- Seals a feedback receptacle to the painted aluminium cover of a motor, to IP67.
- Receptacle: flange 38.1 mm square, with a round barrel of 29 mm passing down through the joint.
- Cover: flat milled pad about 42 mm wide, with a 30 mm hole on the same centre.
- Four M3 screws on a 29.4 mm square go through the joint into blind threads. They supply all the clamping.
- Finished joint: 0.8 mm between the faces.
- Coolant, oil mist and a warm motor.
- 12,000 a year.

Oil mist and coolant point to nitrile. Both faces are flat, so a piece cut from 1 mm sheet on a steel-rule die will do; closing it to 0.8 mm gives a 20% squeeze.

The centre hole is 30 mm, level with the cover's hole, so no rubber stands in the barrel's way. The outline is 39.1 mm square with 3 mm corners, half a millimetre past the flange on each side, so a slightly shifted gasket still lies under the whole edge.

At its narrowest, mid-side, the sealing band under the flange is 4 mm wide. The screw holes are 3.4 mm and keep 4.1 mm of rubber between them and the centre hole. The threads below are blind, so water that creeps down a screw still has to cross that band.

The part in build123d (millimetres):

```python
"""Signal gasket. ."""

from build123d import *

CLEAR = {3: 3.4, 4: 4.5, 5: 5.5, 8: 9}  # clearance holes
GASKET_T = 1
SIGNAL = (38.1, 29.4, 31.75, 29)
BARREL_PLAY = 0.5


def square_of(spacing):
    return [(x * spacing / 2, y * spacing / 2) for x, y in ((1, 1), (-1, 1), (-1, -1), (1, -1))]


flange, spacing, _, barrel = SIGNAL
with BuildPart() as gasket:
    with BuildSketch():
        RectangleRounded(flange + 1, flange + 1, 3)
        Circle(barrel / 2 + BARREL_PLAY, mode=Mode.SUBTRACT)
        with Locations(*square_of(spacing)):
            Circle(CLEAR[3] / 2, mode=Mode.SUBTRACT)
    extrude(amount=GASKET_T)

result = gasket.part
```
